A lit line runs along the right side of a robot's round skirt, to show guests that it is awake. This is its lens.

- Skirt: formed plastic, 2.6 mm thick, about 251 mm outside radius here, tapering inward 1 degree upward.
- Window: from 16 to 100 degrees right of straight ahead, nominally 20 mm high between 163 and 183 mm above the floor, with 0.6 mm of play all round. Its corners are rounded 4.5 mm. The front end leans back 28 degrees toward the top.
- The lens must lie flush with the skirt, and must not come out when pushed or picked at from outside.
- An LED tape, 12 mm high and 2 mm thick, is stuck inside it. Single lamps should not show.
- It gets knocks from shoes and trolleys, and daily wiping.
- 50 a year.

A lens glued into the window edge to edge could be picked out. This one is pushed in from behind: the lens stands in the window, and a flange reaching about 4 mm past it is bonded to the back of the skirt, with 0.25 mm left for the adhesive.

Lens and flange are one piece, vacuum-formed from 1.5 mm tinted opal polycarbonate. The opal softens the light, and polycarbonate takes a kick that would crack acrylic. But the opal alone does not hide the lamps. On common tape they stand 8 to 17 mm apart and need about as much distance from the lens to blend; stuck to its back they have none, and each would show as a bright spot. The designer who chooses the tape is therefore asked for a dotless (COB) one, at most 12 mm high and 2 mm thick, with at least 480 chips to the metre. These lie about 2 mm apart under one continuous diffusing layer, which faces the lens. The tape's own adhesive then faces away from the lens, so a bead of neutral-cure (alkoxy) silicone, which is safe on polycarbonate, holds it along each long edge. The hollow behind the lens is at least 14.6 mm high, which leaves 1.3 mm for each bead.

The strip wraps 84 degrees but must leave its mould in one straight pull. Its sides therefore have 1.1 degrees of draft in that direction. The price is a gap that grows from about 0.6 mm at the ends to 1.8 mm in the middle. The outer edge is rounded 1.7 mm, so the sheet can draw over it and a cloth does not catch.

The part in CadQuery (millimetres):

```python
"""Right light strip. The origin is on the skirt's axis at floor level, with Z up. The strip's middle is drawn toward -Y and its front end toward +X; on the robot the middle lies 58 degrees right of straight ahead."""

import math
import cadquery as cq

BASE_R, SKIRT_T, SKIRT_Z, SKIRT_TOP_Z, SKIRT_DRAFT, SKIRT_EDGE = 252.5, 2.6, (26, 191.5), 202, 1, 10
STRIP_Z, STRIP_ANGLES, STRIP_SLANT, STRIP_CORNER = (163, 183), (16, 100), 28, 4.5  # degrees from the front
STRIP_T = 1.5
STRIP_LAP = 4.5
STRIP_BOND = 0.25
STRIP_DRAFT = 1.1


def sin(angle):
    return math.sin(math.radians(angle))


def cos(angle):
    return math.cos(math.radians(angle))


def tan(angle):
    return math.tan(math.radians(angle))


def skirt_r(z):
    return BASE_R + (sum(SKIRT_Z) / 2 - z) * tan(SKIRT_DRAFT)


def drum(inset=0):
    """The skirt's tapered side, chamfered shoulder and top, as a solid."""
    (low, high), slant = SKIRT_Z, inset * tan(22.5)
    return (
        cq.Workplane("YZ")
        .polyline([
            (0, low),
            (skirt_r(low) - inset, low),
            (skirt_r(high - slant) - inset, high - slant),
            (skirt_r(high) - SKIRT_TOP_Z + high - slant, SKIRT_TOP_Z - inset),
            (0, SKIRT_TOP_Z - inset),
        ])
        .close()
        .revolve(360, (0, 0, 0), (0, 1, 0))
        .edges("%CIRCLE")
        .edges("not <Z")
        .fillet(SKIRT_EDGE - inset)
    )


STRIP_TURN = (STRIP_ANGLES[1] - STRIP_ANGLES[0]) / 2
STRIP_END = BASE_R * cos(STRIP_TURN)


def strip_outline(y, play=0):
    """Seen square to a light strip's middle, at a distance y from the axis; its front end slants."""
    low, high = STRIP_Z[0] + STRIP_CORNER, STRIP_Z[1] - STRIP_CORNER
    half, slant = BASE_R * sin(STRIP_TURN) - STRIP_CORNER, (high - low) * tan(STRIP_SLANT) * cos(STRIP_TURN)
    return (
        cq.Workplane("XZ", origin=(0, -y, 0))
        .polyline([(-half, low), (half, low), (half - slant, high), (-half, high)])
        .close()
        .offset2D(STRIP_CORNER + play, "arc")
    )


def strip_body(inset=0, past=0):
    """A light strip as a solid: its flange, and the lens raised from it."""
    lens = cq.Solid.makeLoft([strip_outline(y, (STRIP_END - y) * tan(STRIP_DRAFT) - inset).val() for y in (160, 260)])
    body = (
        cq.Workplane(obj=lens)
        .intersect(drum(inset))
        .faces("%CONE")
        .sort(lambda face: face.Area())[-1]
        .edges()
        .fillet(STRIP_T + 0.2 - inset)
    )

    lap = STRIP_LAP + past
    width, height = 2 * BASE_R * sin(STRIP_TURN), STRIP_Z[1] - STRIP_Z[0]
    flange = (
        cq.Workplane("XZ", origin=(0, -BASE_R, sum(STRIP_Z) / 2))
        .rect(width + 2 * lap, height + 2 * lap)
        .workplane(offset=170 - BASE_R)
        .rect(width + 2 * (lap + 2 * past), height + 2 * (lap + 2 * past))
        .loft()
    )
    return body.union(drum(SKIRT_T + STRIP_BOND + inset)).intersect(flange)


result = strip_body().cut(strip_body(STRIP_T, 1))
```
